The wrist body hangs in a robot's fork and carries the torch spindle. Datum: on the bend axis, midway between prong faces at y ±57; x runs forward.

- Reducer output: 50 mm across, face at y −50.5, five M4 threads and a 4 mm pin, 6 proud, evenly on a 40 circle, pin forward.
- Trunnion: seats at y 53, 28 mm pilot, four M4 on 40, 60° apart round the back from top to bottom. Mitre gears behind it need 28 mm to y 24.
- Spindle at z 30: 65 × 7 bearing from x 110, 78 mm gear at x 148–158. Its cap seats at x 165: 82 mm spigot, six M4 evenly on 90, one of them 10° below the +y side.
- Drive shaft at y 36.1, z 0: 22 × 7 bearing from x 19; 26 mm bush at y 36.4, z 0.4, x 124–140, clamped by an M4 from outside at x 135.5; 20 mm pinion at x 147–159, which drives the spindle's gear.

A torch cable needs 40 mm between the sides. Bending peaks at 34 N m. Greased gears, spatter outside. 1,200 yearly.

The cable needs an open middle and the gears a closed room, so the body is a barrel with two arms: one cored sand casting in A356, heat treated to T6.

The side faces stand at y ±53, 4 mm clear of the prongs. The cable's gap is 48 mm wide. It is set off centre, because the gear-side arm must be thicker: 32 mm there leaves about 5 mm of metal on each side of the 22 mm bearing. The other arm is 20 mm.

Spindle and shaft bores are cut in one clamping, since their spacing sets the gear mesh. A slot in the pinion housing lets the bush's screw swing before it clamps.

Five M4 screws hold the reducer by friction: 5 × 6 kN × 20 mm × 0.12 = 72 N m, twice the peak. Their heads sit inside the gap, and 9.5 mm ways bored from the trunnion side let washer, screw and key reach them.

CAD program (FreeCAD, mm):

```python
"""Wrist body."""

import math
import FreeCAD as App
import Part
from FreeCAD import Vector

X, Y, Z = Vector(1, 0, 0), Vector(0, 1, 0), Vector(0, 0, 1)
CENTRE = (0, 0)
WRIST_OFFSET = 30  # spindle axis above the bend axis
SPINDLE = (0, WRIST_OFFSET)  # spindle axis, as (y, z)
STOCK = 3  # machining stock on castings
DRAFT = 1.5
LEAD_IN = 0.6
LARGEST_DRILL = 25  # larger ones have a flat end
RING_PLAY = 0.02
PITCH = {3: 0.5, 4: 0.7, 5: 0.8, 6: 1, 8: 1.25, 10: 1.5, 12: 1.75, 16: 1.5, 20: 1.5, 27: 1.5, 32: 1.5}
CLEAR = {3: 3.4, 4: 4.5, 5: 5.5, 6: 6.6, 8: 9, 10: 11}
WASHER = {4: (4.3, 9, 0.8), 6: (6.4, 12, 1.6), 8: (8.4, 16, 1.6), 10: (10.5, 20, 2)}  # ISO 7089: bore, outside, thickness


def polar(centre, r, angle):
    return centre[0] + r * math.cos(math.radians(angle)), centre[1] + r * math.sin(math.radians(angle))


def bearing_to(start, end):
    return math.degrees(math.atan2(end[1] - start[1], end[0] - start[0]))


def ring(centre, d, count, start=0):
    return [polar(centre, d / 2, start + 360 * k / count) for k in range(count)]


def grid(centre, w, h):
    return [(centre[0] + a * w / 2, centre[1] + b * h / 2) for a, b in ((-1, -1), (1, -1), (1, 1), (-1, 1))]


def oblong(centre, w, h, r):
    return [(u, v, r) for u, v in grid(centre, w, h)]


def hull(*circles):
    """The outline that wraps circles (u, v, radius), given anticlockwise."""
    lines = []
    for (u0, v0, r0), (u1, v1, r1) in zip(circles, circles[1:] + circles[:1]):
        way = math.atan2(v1 - v0, u1 - u0) - math.acos((r0 - r1) / math.hypot(u1 - u0, v1 - v0))
        lines.append((math.cos(way), math.sin(way), u0 * math.cos(way) + v0 * math.sin(way) + r0))
    return [((c * e - b * f) / (a * e - b * d), (a * f - c * d) / (a * e - b * d), circle[2])
            for (a, b, c), (d, e, f), circle in zip(lines[-1:] + lines, lines, circles)]


DOWEL = (4, 12)
DOWEL_OUT = 6
BEARING_D = 22
BEARING_SEAT = BEARING_D + RING_PLAY
MODULE = 1
PINION_TEETH = 18
SPINDLE_TEETH = 76
MESH_SET = 0.04
ECCENTRIC = 0.5
WITNESS = 3
B_OUTPUT_D = 50
B_OUTPUT_Y = 50.5
WRIST_Y, WRIST_HUB_R, WRIST_GAP = 53, 31, (-28, 20)
BARREL_R, BARREL_BACK, BARREL_FRONT = 50, 98, 165
NEAR_ARM = [(-8, -27, 8), (125, 2, 8), (125, 52, 8), (-8, 26, 8)]
FAR_ARM = [(-8, -28, 8), (56, -18, 60), (140, -18, 8), (140, 18, 8), (56, 18, 60), (-8, 28, 8)]
TRANSFER = (math.sqrt((MODULE * (PINION_TEETH + SPINDLE_TEETH) / 2 - MESH_SET) ** 2 - WRIST_OFFSET ** 2), 0)
MESH = bearing_to(SPINDLE, TRANSFER)
BUSH = polar(TRANSFER, ECCENTRIC, MESH + 90)
BUSH_D = 26
PINION_HOUSING_R = 18
BUSH_SCREW_X = 135.5
BUSH_SWING = 9
HUB_CIRCLE = 40
B_SCREWS = ring(CENTRE, HUB_CIRCLE, 6)[1:]
B_DOWEL = polar(CENTRE, HUB_CIRCLE / 2, 0)
TRUNNION_SCREWS = ring(CENTRE, HUB_CIRCLE, 6, 30)[1:5]
TRUNNION_PILOT = 28
GEAR_ROOM = 82
GEAR_X = 148
REAR_BEARING_X = 110
TRANSFER_BEARING_X = 124
CAP_SCREWS = ring(SPINDLE, 90, 6, -10)
WRIST_PLUG, WRIST_PLUG_Y = (152, 14), -51


def spot(axis, level, u, v):
    """The point (u, v) of a view along axis, at that level."""
    return Vector(level, u, v) if axis.x else Vector(u, level, v) if axis.y else Vector(u, v, level)


def corners(outline, inset=0.0, least=3):
    """Start, middle and end of each corner of an outline of (u, v, radius), moved inward by inset."""
    points, out = [Vector(c[0], c[1], 0) for c in outline], []
    sense = math.copysign(1, sum(a.cross(b).z for a, b in zip(points, points[1:] + points[:1])))
    for k, p in enumerate(points):
        a = (p - points[k - 1]).normalize()
        b = (points[(k + 1) % len(points)] - p).normalize()
        turn = math.atan2(a.cross(b).z, a.dot(b))
        side, middle = math.copysign(1, turn), Z.cross(a + b).normalize()
        r = max(outline[k][2] - inset * sense * side, least if inset else 0) if len(outline[k]) > 2 else 0
        p = p + middle * (sense * inset / math.cos(turn / 2))
        leg = r * abs(math.tan(turn / 2))
        bulge = side * r * (1 / math.cos(turn / 2) - 1)
        out.append([(q.x, q.y) for q in (p - a * leg, p + middle * bulge, p + b * leg)])
    return out


def joined(arcs):
    """A closed wire of three-point arcs with lines between them."""
    edges = []
    for arc, following in zip(arcs, arcs[1:] + arcs[:1]):
        if (arc[2] - arc[0]).Length > 1e-6:
            edges.append(Part.Arc(*arc).toShape())
        edges.append(Part.LineSegment(arc[2], following[0]).toShape())
    return Part.Wire(edges)


def rim(outline, axis, level, inset=0.0):
    """An outline of lines and arcs as a wire."""
    return joined([[spot(axis, level, *p) for p in corner] for corner in corners(outline, inset)])


def prism(outline, axis, start, end):
    return Part.Face(rim(outline, axis, start)).extrude(spot(axis, end - start, 0, 0))


def taper(length, draft=DRAFT):
    return abs(length) * math.tan(math.radians(draft))


def slab(outline, axis, end, edge=0.0, draft=DRAFT):
    """An outline drawn from the parting at 0 to end with draft, its free edges rounded."""
    solid = Part.makeLoft([rim(outline, axis, 0), rim(outline, axis, end, taper(end, draft))], True, True)
    if edge:
        along = spot(axis, 1, 0, 0)
        free = [e for e in solid.Edges if all(abs(v.Point.dot(along) - end) < 1e-4 for v in e.Vertexes)]
        solid = solid.makeFillet(edge, free)
    return solid


def turned(profile, axis, centre=CENTRE):
    """A profile of (radius, level) or (radius, level, corner radius) revolved about an axis."""
    wire = joined([[spot(axis, v, centre[0] + r, centre[1]) for r, v in corner] for corner in corners(profile)])
    solid = Part.Face(wire).revolve(spot(axis, 0, *centre), axis, 360)
    if solid.Volume < 0:
        solid.reverse()
    return solid


def boss(d, root, tip, axis, centre, draft=2):
    """A drafted boss, d across at its tip."""
    return turned([(0, root), (d / 2 + taper(tip - root, draft), root), (d / 2, tip, 1.5), (0, tip)], axis, centre)


def tap_drill(d):
    return round(d - PITCH[d] + 0.01, 1)


def sunk(axis, level, centres, profile):
    """Round tools of (radius, depth) below level, one at each centre."""
    out = axis.x + axis.y + axis.z
    points = [(r, level - out * depth) for r, depth in [(0, profile[0][1]), *profile]]
    return [turned(points, axis, centre) for centre in centres]


def flat(axis, level, outline, over=STOCK + 1):
    """A milled face that looks along axis."""
    return [prism(outline, axis, level, level + over)]


def bore(axis, level, centres, d, depth, fit=False, over=0):
    """Round seats sunk from level; a fit is H7 with a lead-in."""
    r = d / 2
    if fit:
        profile = [(r + LEAD_IN, 0), (r, LEAD_IN), (r, depth), (0, depth)]
    else:
        profile = [(r, -over), (r, depth), (0, depth)]
    return sunk(axis, level, centres, profile)


def holes(axis, level, centres, d, depth, kind="drill", over=0):
    """Holes from level: drill, flat (counterbore), ream or tap."""
    r, top = d / 2, -over
    if kind == "flat":
        profile = [(r, top), (r, depth), (0, depth)]
    elif kind == "drill":
        profile = [(r, top), (r, depth), (0, depth + 0.6 * r)]
    else:
        if kind == "tap":
            core, end = tap_drill(d) / 2, depth + 3 * PITCH[d]
        else:
            core, end = r - (0.25 if r > 6.5 else 0.1), depth + 1
        point = 0.6 * core if 2 * core <= LARGEST_DRILL else 0
        profile = [(r, top), (r, depth), (core, depth), (core, end), (0, end + point)]
    return sunk(axis, level, centres, profile)


def slot(axis, level, ends, d, depth):
    """A slot between two centres."""
    way = bearing_to(*ends)
    wire = joined([[spot(axis, level, *polar(end, d / 2, way + angle)) for angle in angles]
                   for end, angles in zip(ends, ((90, 180, 270), (-90, 0, 90)))])
    return [Part.Face(wire).extrude(axis * -depth)]


def witness_dot(axis, level, centre):
    return holes(axis, level, [centre], WITNESS, 0.5, over=1)


def wrist_body_skin():
    pinion_housing = slab([(112, -20, 8), (BARREL_FRONT + 3.5, -20, 4), (BARREL_FRONT + 3.5, 22, 4), (112, 22, 8)], Y, 60, draft=1.1).common(
        prism(hull((-10, 1, 21), (*BUSH, PINION_HOUSING_R), (26, 16, 18)), X, 100, 180))
    skin = turned([(0, BARREL_BACK - 2), (BARREL_R, BARREL_BACK, 12), (BARREL_R, BARREL_FRONT + 2.5), (0, BARREL_FRONT + 4)], X, SPINDLE)
    for shape in (
        slab(NEAR_ARM, Y, -48, edge=5),
        slab(FAR_ARM, Y, 52, edge=5),
        pinion_housing,
        turned([(0, -WRIST_Y - 2), (WRIST_HUB_R, -WRIST_Y - 2), (WRIST_HUB_R + 1.2, 0), (WRIST_HUB_R, WRIST_Y + 2), (0, WRIST_Y + 2)], Y),
        boss(18, 0, WRIST_PLUG_Y - 2, Y, WRIST_PLUG),
    ):
        skin = skin.fuse(shape).removeSplitter()
    return skin


def wrist_body_cores():
    # the torch cable's way
    return [
        prism([(-55, WRIST_GAP[0], 4), (BARREL_BACK + 1, WRIST_GAP[0], 6), (BARREL_BACK + 1, WRIST_GAP[1], 6), (-55, WRIST_GAP[1], 4)], Z, -55, 100),
        turned([(0, 84), (22, 84), (29, BARREL_BACK + 2), (29, GEAR_X - 1), (38, GEAR_X - 1), (38, 195), (0, 197)], X, SPINDLE),
    ]


WRIST_BODY_CUTS = {
    "front face": flat(X, BARREL_FRONT, oblong((3, WRIST_OFFSET), 130, 130, 26), 5),
    "gear room": bore(X, BARREL_FRONT, [SPINDLE], GEAR_ROOM, 21, fit=True),
    "spindle way": bore(X, BARREL_FRONT - 21, [SPINDLE], 74, 27),
    "rear bearing seat": bore(X, REAR_BEARING_X + 7, [SPINDLE], 65 + RING_PLAY, 7, fit=True),
    "pinion room": bore(X, BARREL_FRONT, [BUSH], BUSH_D + 2, 21),
    "bush seat": bore(X, BARREL_FRONT - 21, [BUSH], BUSH_D, 20, fit=True),
    "transfer shaft way": holes(X, TRANSFER_BEARING_X, [TRANSFER], BEARING_D + 1, TRANSFER_BEARING_X - 28),
    "transfer bearing seat": holes(X, 28, [TRANSFER], BEARING_SEAT, 21, "ream"),
    "bush screw slot": slot(Y, BUSH[0] + PINION_HOUSING_R + 1, ring((BUSH_SCREW_X, BUSH[1]), BUSH_SWING, 2, 90), 5, 9),
    "cap threads": holes(X, BARREL_FRONT, CAP_SCREWS, 4, 11, "tap"),
    "trunnion face": bore(Y, WRIST_Y, [CENTRE], 68, 0, over=STOCK),
    "mitre room": bore(Y, WRIST_Y, [CENTRE], TRUNNION_PILOT, 29, fit=True),
    "trunnion threads": holes(Y, WRIST_Y, TRUNNION_SCREWS, 4, 10, "tap"),
    "driver ways and screw seats": holes(Y, WRIST_Y, B_SCREWS, WASHER[4][1] + 0.5, WRIST_Y - WRIST_GAP[0] + 1, "flat"),
    "B face": bore(-Y, -WRIST_Y, [CENTRE], 68, 0, over=STOCK),
    "B pilot": bore(-Y, -WRIST_Y, [CENTRE], B_OUTPUT_D, WRIST_Y - B_OUTPUT_Y, fit=True),
    "B screw holes": holes(-Y, -B_OUTPUT_Y, B_SCREWS, CLEAR[4], 23),
    "B dowel hole": holes(-Y, -B_OUTPUT_Y, [B_DOWEL], DOWEL[0], DOWEL_OUT + 1, "ream"),
    "witness dot": witness_dot(-Y, -48, (60, 0)),
    "grease plug seat": bore(-Y, WRIST_PLUG_Y, [WRIST_PLUG], 22, 0, over=STOCK),
    "grease plug thread": holes(-Y, WRIST_PLUG_Y, [WRIST_PLUG], 8, 17, "tap"),
}

part = wrist_body_skin()
for core in wrist_body_cores():
    part = part.cut(core)
for tools in WRIST_BODY_CUTS.values():
    for tool in tools:
        part = part.cut(tool)

result = part.removeSplitter()
Part.show(result)
```
